A high-voltage coil has two connection points, one earthed and one at up to 10 kV. Each needs a part that joins the end of the winding to a ring lug outside. With 300 coils a year that makes 600.

All distances are radial, from the coil's axis. The lug, 0.8 mm thick, is held by an M4 × 6 screw against the part's outer face at 47 mm. The inner end sits in a hole of 2.05 mm in the winding's former, with its mouth at 29.2 mm and its bottom at 26 mm. The winding's 0.5 mm wire is soldered on just outside that hole.

Epoxy is then cast round the part, in a tower 18 mm in diameter that ends level with the outer face. The current is 0.65 A. Neither a pull on the cable nor the screw's tightening may loosen the part in the resin.

Between the lug's face and the bottom of the hole lie 47 − 26 = 21 mm, and that is the terminal's length. I turn it in one piece from C360 brass, which cuts cleanly and takes solder.

The body is 9 mm in diameter and 12 mm long, so 4.5 mm of resin surrounds it in the tower. Its M4 thread is 7 mm deep; the screw uses 6 − 0.8 = 5.2 mm.

A tail 2 mm thick and 9 mm long is glued into the former, with enough left free for the soldered wire. It carries only 0.65 / 3.14 = 0.2 A/mm².

A groove 2 mm wide and 1 mm deep fills with resin and stops the terminal from being pulled out. It doesn't stop it from turning; only the bond does. Each 1 N·m on the screw puts 1,000 / (π × 9 × 9 × 4.5) = 0.9 MPa of shear on the body's 9 mm of full diameter, which is low for epoxy.

CAD program (CadQuery, mm):

```python
"""Coil terminal. Its tail is glued to the bottom of a hole in the bobbin's cheek, and the winding's end is soldered to it. Its groove keys it in the resin.

z = 0 is the outer face, 47 from the coil's axis, and z runs inward, toward that axis.
"""

import cadquery as cq

PITCH = {3: 0.5, 4: 0.7, 5: 0.8, 6: 1.0, 10: 1.5}
POINT = 0.3  # the height of a drill's point, as a part of its diameter
TOWER_X = 47
SECONDARY_TUBE = 52
INSERT_D = 9
INSERT_L = 12
INSERT_TAIL_D = 2
INSERT_TAP = 7
INSERT_GROOVE = (7, 5, 7)


def half_section(*points):
    """The half section of a turned piece, from (diameter, z) corners."""
    return cq.Workplane("XZ").polyline([(d / 2, z) for d, z in points]).close()


def groove(d, root, start, end):
    """The corners of a groove in the diameter d."""
    return [(d, start), (root, start), (root, end), (d, end)]


def blind_hole(d, depth):
    """A hole that ends in the drill's point."""
    section = half_section((0, 0), (d, 0), (d, depth), (0, depth + POINT * d))
    return section.revolve(360, (0, 0, 0), (0, 1, 0))


def tap(d, depth):
    """A blind tapped hole: the thread, and three pitches of core hole under it."""
    core = blind_hole(d - PITCH[d], depth + 3 * PITCH[d])
    return cq.Workplane("XY").circle(d / 2).extrude(depth).union(core)


INSERT_END = TOWER_X - SECONDARY_TUBE / 2
INSERT_OUTSIDE = [(INSERT_D, 0), *groove(INSERT_D, *INSERT_GROOVE), (INSERT_D, INSERT_L - 1), (INSERT_D - 2, INSERT_L), (INSERT_TAIL_D, INSERT_L), (INSERT_TAIL_D, INSERT_END)]

terminal = (
    half_section((0, 0), *INSERT_OUTSIDE, (0, INSERT_END))
    .revolve(360, (0, 0, 0), (0, 1, 0))
    .cut(tap(4, INSERT_TAP))
)

result = terminal
```
